Cables and a hose run through the middle of a robot joint, while the motor shaft round them spins at up to 1,800 rpm. We need a guard between them that turns with the joint's slow output and also carries its encoder ring. 100 a year.

z = 0 is the floor of a recess, 40 mm in diameter, in the reducer's output hub; minus runs toward the motor's rear.

- Hub: bore 25 mm, z −11 to 0. The next piece starts at z +2.5.
- Motor shaft: bore 28 mm, with a plain bush of 25 mm bore at z −108 to −98.
- Sensor board: 27 mm hole, z −110.5 to −109.
- Encoder ring: bore 25 mm, z −115.5 to −111.5. Electronics begin at z −118.

An 8 mm cable, a 5.5 mm sleeve and a 1 mm lead pass side by side, so keep the bore at 20 mm or more. There is no torque beyond the bush's friction.

The guard is a long, thin tube that a bush runs on, so it is turned in stainless steel 303, which needs no coating inside a closed joint.

The outside is 24.94 mm. That leaves 0.06 mm in the 25 mm bores: a running fit in the bush, and a film of adhesive in the hub and under the encoder ring. The bore is 22 mm, which leaves a wall of 1.47 mm and more room than the cables ask for.

A collar, 29 mm in diameter and 2 mm thick, sits on the recess's floor and fixes the tube lengthwise. It stays 0.5 mm below the next piece. The other end is flush with the encoder ring at z −115.5, so the ring can be set by its end face. The whole tube is 117.5 mm long.

The bore's edges are chamfered, 0.5 mm at the collar and 0.3 mm at the tail, because cables are drawn over them. The outside at the bush is held to h7.

CAD program (CadQuery, mm):

```python
"""Output tube 32. The brief's z = 0, the floor of the hub's recess, lies at z = 42 here; +z is the same way."""

import cadquery as cq

BOND = 0.06

# A joint cartridge's sizes, with the heights that follow from them. z = 0 is its seat in the link, +z the output.
flange = 8
gear_l = 38
stator_l = 26
brake_l = 16
bore, d = 22, 25  # tube

front = flange - 10  # underside of the front bearing
stator_z = front - 4 - stator_l
end = stator_z - 4  # the housing's rear face
back = end - 9  # the rear flange's rear face
encoder_z = back - brake_l - 7.5  # underside of the read head
out = flange + gear_l + 1  # the reducer's output face


def output_tube():
    """It turns with the output, guards cable and hose, and carries the output encoder's ring."""
    bottom, top = encoder_z - 5, out - 3
    collar = cq.Workplane("XY", origin=(0, 0, out - 5)).circle((d + 4) / 2).extrude(2)
    return (
        cq.Workplane("XY", origin=(0, 0, bottom))
        .circle((d - BOND) / 2)
        .extrude(top - bottom)
        .union(collar)
        .faces(">Z").workplane(origin=(0, 0, top)).hole(bore)
        .faces("<Z").edges().chamfer(0.3)
        .faces(">Z").edges(cq.selectors.RadiusNthSelector(0)).chamfer(0.5)
        .faces(">Z").edges(cq.selectors.RadiusNthSelector(1)).chamfer(0.3)
    )


result = output_tube()
```
